The lid closes the room side of a ceiling-hung projector and stores its remote. From the middle of its outer face (x across, y rearward, z inward), 2 mm case walls end at z = 4 on a 263 × 181.6 mm outline with 10 mm corners; 2.9 mm tapping screws arrive at z = 22 at (±122, ±70), (−32, −74) and (−52, 73); a 2.8 × 7 mm zoom lever swings 20° each way at (−86, −47.5) about an axis at z = 43, behind it a shutter of 37.8 mm radius; and fans of 70 × 20 and 15 × 50 mm end at z = 6 over (77, −67) and z = 26 over (−34, 53). The 51 × 80 × 10 mm remote enters from the rear at x = −87, keys outward only, up to y = 7.5, with side grooves 1.4 mm deep, 2 and 3.3 mm high from z = 3.8, and a 1 mm pocket in its back at y = 16.5; a lamp board above y = −0.3 has screws 42 mm apart, and its 52.4 × 15 mm window fills the dock's front end below it, up to y = 7.2.

The lid must trap the walls, let a finger reach the lever and grip the remote. It is moulded in flame-rated PC-ABS with a 2 mm floor. Along the front and rear rims the inner face rises with the outer bevel, from z = 2 at y = ±82.5 to z = 3 at the rim; a flat one would leave only 1.0 mm of floor there.

- A groove 2.4 mm wide and 2 mm deep takes the walls. Six posts rise to the screws.
- The lever passes a funnel that narrows from 53 × 15 to 41 × 9.4 mm. At full swing the lever needs about 16 mm each side there and has 20.5 mm.
- The dock is 53 mm wide, 1 mm clear each side at its mouth. Its rails are 3.0 and 1.7 mm high; the taller one can't enter the 2 mm groove, so the remote won't go in rolled face up. Turned end for end it still goes in face up: each rail then meets its own groove, 1 mm out of level, and a tilt of just over 1° makes that up. The remote's designer is therefore asked to narrow its taller groove to 2 mm over the last 3 mm at its rear end: turned round, that end meets the taller rail first and stops there; docked, it lies 0.5 mm beyond the rail. Windows over the rails let the mould's core form their upper sides; the rails start at y = 12, since from 11.5 their first 0.3 mm would lie under the roof, where the core can't reach.
- A finger cut from the dock's roof drops 0.9 mm into the remote's pocket. Bent 0.9 mm over 15.5 mm, it strains 3 × 2 × 0.9 / (2 × 15.5²) = 1.1 %.
- Ribs stop 1.4 mm short of the fans, leaving room for squeezed foam.

CAD program (FreeCAD, mm):

```python
"""Lid."""

import FreeCAD as App
import Part
from FreeCAD import Vector
from math import radians, tan

draft, wall, gap = 0.6, 2, 0.1
gate_room = 0.7  # left over a gate mark where a face seats or slides
case_w, case_d, case_h = 268, 184, 78
panel_line = (263, 181.6, 10)
front_y = case_d / 2
wall_y = panel_line[1] / 2
ceiling_z = case_h - wall
lid_h = 6
panel_z0 = 4
lid_line = (case_w + 2.5, case_d, 7)
lid_rows = [(0, (268.5, 165, 3)), (2.2, (270, 181, 6)), (3.5, lid_line), (lid_h, lid_line)]
lens_x = -86
lens_z = 43
well_y, well_mouth, well_throat, well_z = -47, (53, 15, 0.6), (41, 9.4, 0.6), 3.5
dock_x, dock_y, dock_w, dock_z = -87, -8, 53, 12.2
rail_y0, rail_y1, rail_z0, rail_tops = 12, 84, 4.1, {-1: 7.1, 1: 5.8}  # unequal, so that the remote doesn't go in rolled face up
catch_y = 16.5
catch_root = 32
catch_w = 8
catch_depth = 0.9
post_d = 6
pilot_d = 2.4
small_post_d = 4.4
small_pilot_d = 1.8
rear_towers = [(-122, 70), (-52, 73), (122, 70)]
tower_z = 22
tower_at = [(-122, -70), (122, -70), (-32, -74), *rear_towers]
remote_h = 10
key_proud = 0.8
status_y = -0.3
status_screws = [(-21, 0), (21, 0)]
shutter_r = 37.8
exhaust_at, exhaust_size, intake_at, intake_size = (77, -67), (70, 20), (-34, 53), (50, 15)


def corners(size):
    """Centre and start angle of each corner arc of a rounded rectangle."""
    x, y = size[0] / 2 - size[2], size[1] / 2 - size[2]
    return [(x, y, 0), (-x, y, 90), (-x, -y, 180), (x, -y, 270)]


def outline(size, z=0):
    """Draws a rounded rectangle."""
    arcs = [Part.makeCircle(size[2], Vector(x, y, z), Vector(0, 0, 1), a, a + 90) for x, y, a in corners(size)]
    edges = []
    for arc, following in zip(arcs, arcs[1:] + arcs[:1]):
        edges += [arc, Part.makeLine(arc.Vertexes[-1].Point, following.Vertexes[0].Point)]
    return Part.Wire(edges)


def block(base, top, height):
    """Stands a block on a rectangle, with another rectangle as its top."""
    (w0, d0), (w1, d1) = base, top
    wedge = Part.makeWedge(-w0 / 2, 0, -d0 / 2, -d1 / 2, -w1 / 2, w0 / 2, height, d0 / 2, d1 / 2, w1 / 2)
    return wedge.rotated(Vector(0, 0, 0), Vector(1, 0, 0), 90)


def rounded_block(size, inset, height):
    """Stands a block on a rounded rectangle, with its top smaller by the inset all round."""
    w, d, r = size
    x, y = w - 2 * r, d - 2 * r
    parts = [block((w, y), (w - 2 * inset, y), height), block((x, d), (x, d - 2 * inset), height)]
    for cx, cy, angle in corners(size):
        cone = Part.makeCone(r, r - inset, height, Vector(0, 0, 0), Vector(0, 0, 1), 90)
        parts.append(cone.rotated(Vector(0, 0, 0), Vector(0, 0, 1), angle).translated(Vector(cx, cy, 0)))
    return parts[0].multiFuse(parts[1:]).removeSplitter()


def slab(z0, z1, size, at=((0, 0),), taper=0.0):
    """Extrudes a circle, rectangle or rounded rectangle at each place from z0 to z1, narrowing toward z1."""
    if taper < 0:
        z0, z1, size, taper = z1, z0, grown(size, slope(abs(z1 - z0), -taper)), -taper
    height = abs(z1 - z0)
    inset = slope(height, taper)
    if not isinstance(size, tuple):
        solid = Part.makeCone(size / 2, size / 2 - inset, height)
    elif len(size) == 2:
        solid = block(size, (size[0] - 2 * inset, size[1] - 2 * inset), height)
    elif taper:
        solid = rounded_block(size, inset, height)
    else:
        solid = Part.Face(outline(size)).extrude(Vector(0, 0, height))
    if z1 < z0:
        solid = solid.rotated(Vector(0, 0, 0), Vector(1, 0, 0), 180)
    return Part.makeCompound([solid.translated(Vector(x, y, z0)) for x, y in at])


def stacked(rows, at=(0, 0)):
    """Lofts straight through rounded rectangles; rows: (z, size)."""
    loft = Part.makeLoft([outline(size, z) for z, size in rows], True, True)
    return loft.translated(Vector(at[0], at[1], 0))


def grown(size, by):
    return tuple(v + by * k for v, k in zip(size, (2, 2, 1))) if isinstance(size, tuple) else size + 2 * by


def shifted(points, origin):
    return [(x + origin[0], y + origin[1]) for x, y in points]


def between(x0, x1, y0, y1):
    """Size and place of a rectangle, for slab."""
    return (x1 - x0, y1 - y0), [((x0 + x1) / 2, (y0 + y1) / 2)]


def slope(length, angle=draft):
    return length * tan(radians(angle))


fan_pockets = [(exhaust_at, exhaust_size, exhaust_size[0]), (intake_at, intake_size[::-1], intake_size[0])]
status_at = (dock_x, status_y)

lid = stacked(lid_rows)

# Groove for the panels, and the floor inside it
lid = lid.cut(slab(panel_z0, lid_h, grown(panel_line, 2 * gap)))
lid = lid.fuse(slab(panel_z0, lid_h, grown(panel_line, -wall - 2 * gap)))
for x, y, size in ((0, wall_y - 1.3, (10, 1.8)), (panel_line[0] / 2 - 1.3, 0, (1.8, 10))):  # pockets for the panels' gate marks
    lid = lid.cut(slab(panel_z0 - gate_room, panel_z0, size, [(x, y), (-x, -y)]))
room = slab(lid_h, wall, (panel_line[0] - 7, panel_line[1] - 9, 7), taper=5)
lid = lid.cut(stacked(lid_rows).translated(Vector(0, 0, wall)).common(room))  # the floor rises with the outer bevel

# Zoom well: a funnel, whose walls follow the zoom ring's shutter
lid = lid.fuse(stacked([(1.8, grown(well_mouth, 1.6)), (well_z + 1.8, grown(well_throat, 1.6))], (lens_x, well_y)))
lid = lid.fuse(slab(well_z, 9, grown(well_throat, 1.6), [(lens_x, well_y)], 1))
lid = lid.cut(stacked([(0, well_mouth), (well_z, well_throat)], (lens_x, well_y)))
lid = lid.cut(slab(well_z, 10, well_throat, [(lens_x, well_y)], -1))
lid = lid.cut(Part.makeCylinder(shutter_r + 1.5, 20, Vector(lens_x, well_y + 10, lens_z), Vector(0, -1, 0)))

# Dock of the remote, open to the rear, with two ramped rails under windows
lid = lid.fuse(
    slab(wall, dock_z + wall, (dock_w + 2 * wall, wall_y - dock_y + wall), [(dock_x, (wall_y + dock_y - wall) / 2)], 1)
)
lid = lid.cut(slab(0, dock_z, (dock_w, case_d, 1.5), [(dock_x, dock_y + front_y)], draft))
for side, top in rail_tops.items():
    window_at = (dock_x + side * (dock_w / 2 - 1), (rail_y0 + rail_y1) / 2)
    rail_x = dock_x + side * (dock_w / 2 - 0.5) - 1.5
    profile = [
        (rail_y0, rail_z0),
        (rail_y1 - 5, rail_z0),
        (rail_y1, rail_z0 + 0.2),
        (rail_y1, top - 0.7),
        (rail_y1 - 5, top),
        (rail_y0, top),
        (rail_y0, rail_z0),
    ]
    rail = Part.Face(Part.makePolygon([Vector(rail_x, y, z) for y, z in profile])).extrude(Vector(3, 0, 0))
    lid = lid.cut(slab(dock_z + wall, top - 0.8, (2.6, rail_y1 - rail_y0 + 0.6), [window_at], 1)).fuse(rail)

# A springy finger in the dock's roof snaps into the remote's back
lid = lid.cut(
    slab(dock_z, dock_z + wall, *between(dock_x - catch_w / 2 - 1.4, dock_x + catch_w / 2 + 1.4, catch_y - 4.4, catch_root))
)
lid = lid.fuse(slab(dock_z, dock_z + wall, *between(dock_x - catch_w / 2, dock_x + catch_w / 2, catch_y - 3, catch_root)))
lid = lid.fuse(slab(dock_z, key_proud + remote_h - catch_depth, (catch_w, 5.6), [(dock_x, catch_y)], 45))

# Seat of the status board
lid = lid.cut(slab(dock_z, dock_z + wall, (34, 9, 1), [status_at]))
lid = lid.fuse(slab(dock_z, 6, small_post_d + 0.2, shifted(status_screws, status_at), 1))
lid = lid.cut(slab(dock_z + wall, 7.3, small_pilot_d, shifted(status_screws, status_at), draft))

# Screw posts, and ribs that hold the fans up on foam
lid = lid.fuse(slab(wall, tower_z, post_d + 0.4, tower_at, draft))
lid = lid.cut(slab(tower_z, wall, pilot_d, tower_at, draft))
for (x, y), (w, d), height in fan_pockets:
    ribs = [(x + s * w / 3, y) if w > d else (x, y + s * d / 3) for s in (-1, 1)]
    lid = lid.fuse(slab(wall, ceiling_z - height - 1.4, (1.5, d) if w > d else (w, 1.5), ribs, draft))

result = lid.removeSplitter()
Part.show(result)
```
